- Ends a drone's skid and holds the rubber tip that it stands on. Four per aircraft, 800 a year.
- Datum: the skid's axis, 47 mm above the ground, where it meets the foot's upright axis.
- Skid: 16 mm tube, bonded, entering from one side and ending on the upright axis. A 2 mm pin, 20 long, crosses it horizontally 17 mm from that end.
- Rubber tip: its 21.5 mm shoulder bears upward 35 mm below the datum, and a plug of 17.9 mm, 6 long, is bonded into the foot.
- Landing load: 125 N upward, repeated many times a day.
- Wet decks, grit and sun.

Eight hundred a year of one small shape, knocked at every landing, suits a mould and glass-filled nylon. The foot is an upright hollow post of 22 mm, 50 mm tall, closed at the top over the tube's end.

The mould parts through the skid's axis, so the outside narrows slightly both upward and downward from there. One core forms the hollow from below: 18 mm at the mouth, where the tip's plug goes in, and 16.9 at the top. The post's walls run from 1.6 mm at the mouth to 2.4 at the skid's axis and 2.3 at the top.

A 20 mm sleeve reaches 24 mm along the skid to steady the post. A slide forms its bore, which opens from 16.05 to 16.5 mm: close at the inner end, with room for adhesive at the mouth. The pin's holes are drilled afterwards, which saves two more slides. The pin keeps the foot upright while the bond sets.

The model, in OpenSCAD:

```openscad
// Foot.

$fn = 96;

SKID_Z = 47;
SKID_D = 16;
SKID_PIN_D = 2;
FOOT_PIN_X = 17;
FOOT_D = 22;
FOOT_H = 62;
FOOT_WALL = 2;
FOOT_SPUR = 24;
TIP_H = 12;

FOOT_Z = [TIP_H - SKID_Z, FOOT_H - SKID_Z];
FOOT_BORE = FOOT_D - 2 * FOOT_WALL;
FOOT_TOP_R = 2;
eps = 0.01;

module skid_pin_holes(x, d) {
    for (s = [1, -1])
        translate([x, s * d / 2, 0])
            rotate([s * 90, 0, 0])
                translate([0, 0, -eps])
                    cylinder(d = SKID_PIN_D + 0.05, h = 4 + eps);
}

module foot_room() {
    rotate_extrude()
        polygon([
            [0, FOOT_Z[0] - eps],
            [FOOT_BORE / 2, FOOT_Z[0] - eps],
            [FOOT_BORE / 2, FOOT_Z[0]],
            [(FOOT_BORE - 1.1) / 2, FOOT_Z[1] - FOOT_WALL],
            [0, FOOT_Z[1] - FOOT_WALL]
        ]);
}

// Drafted both ways from the skid's axis, with a rounded top edge.
module foot_body() {
    draft = atan(0.3 / FOOT_Z[1]);
    arc_z = FOOT_Z[1] - FOOT_TOP_R;
    arc_x = FOOT_D / 2 - arc_z * tan(draft) - FOOT_TOP_R / cos(draft);
    steps = 24;

    rotate_extrude()
        polygon(concat(
            [[0, FOOT_Z[0]], [(FOOT_D - 0.8) / 2, FOOT_Z[0]], [FOOT_D / 2, 0]],
            [for (i = [0 : steps])
                let (a = draft + (90 - draft) * i / steps)
                [arc_x + FOOT_TOP_R * cos(a), arc_z + FOOT_TOP_R * sin(a)]],
            [[0, FOOT_Z[1]]]
        ));
}

module skid_socket() {
    rotate([0, 90, 0]) {
        rotate_extrude()
            polygon([
                [0, 0],
                [(SKID_D + 0.05) / 2, 0],
                [(SKID_D + 0.5) / 2, FOOT_SPUR],
                [(SKID_D + 0.5) / 2, FOOT_SPUR + eps],
                [0, FOOT_SPUR + eps]
            ]);
    }
}

// About the skid's axis; the skid enters from +X.
module moulded_foot() {
    difference() {
        union() {
            foot_body();
            rotate([0, 90, 0])
                cylinder(d = SKID_D + 4, h = FOOT_SPUR);
        }
        foot_room();
        skid_socket();
    }
}

difference() {
    moulded_foot();
    skid_pin_holes(FOOT_PIN_X, SKID_D + 4);
}
```
